In a three-pole circuit breaker each contact arm hangs on a cross pin in the moulded crossbar. In the middle pole the same pin also takes the drive from the switching mechanism. One pin must serve all three poles.
- Crossbar: 21 mm wide, 0.25 mm end play each way, 4.1 mm hole across.
- Arm: copper, 6 mm thick, in the middle of that width, 4.1 mm hole. It loads the pin with 64 N.
- Links, middle pole only: two, hardened steel, 1.5 mm thick, one on each side of the arm, 4.1 mm holes. Together they push with about 220 N and swing at every operation.
- Assembly: it goes in from the side, after arm and links, and must not wander.
- Insulation: the pin is live. In outer poles, another live frame starts 18.3 mm from the arm's middle, behind a 3 mm wall. Keep 5.5 mm through air.
- 300,000 a year.

Wear decides the material. In shear the pin has little to do: 220 N over two sections of 12.6 mm² is 9 MPa. But hardened links only 1.5 mm wide swing on it under load, so it is made of 16MnCr5 and case-hardened.

At 4 mm it slips through the 4.1 mm holes of crossbar, arm and links by hand. A pressed pin would load the brittle edges of the moulded bar. Instead, a groove near each end, 3.2 mm in diameter and 0.65 mm wide, takes a retaining clip. The clips sit just outside the 21 mm bar, with about 0.4 mm of end play.

The length is 25 mm. That leaves a land of 1.2 mm outside each groove, and 18.3 - 12.5 = 5.8 mm to the neighbouring frame, or about 5.3 with all end play taken up; round the wall the way through air is longer.

The header cuts the pin and points its ends, and the grooves are rolled.

CAD program (OpenSCAD, mm):

```openscad
// Arm pin.

$fn = 96;

ARM_PIN_D = 4;
ARM_PIN_L = 25;
PIN_LEAD = 0.4;
CLIP_GROOVE_D = 3.2;
CLIP_GROOVE_W = 0.65;
CLIP_X = 11;
eps = 0.01;

module grooves(z, d, width) {
    for (s = [-1, 1])
        translate([0, 0, s * z])
            difference() {
                cylinder(r = 2 * d, h = width, center = true);
                cylinder(d = d, h = width + 2 * eps, center = true);
            }
}

module pin() {
    difference() {
        hull() {
            cylinder(d = ARM_PIN_D, h = ARM_PIN_L - 2 * PIN_LEAD, center = true);
            cylinder(d = ARM_PIN_D - 2 * PIN_LEAD, h = ARM_PIN_L, center = true);
        }
        grooves(CLIP_X, CLIP_GROOVE_D, CLIP_GROOVE_W);
    }
}

pin();
```
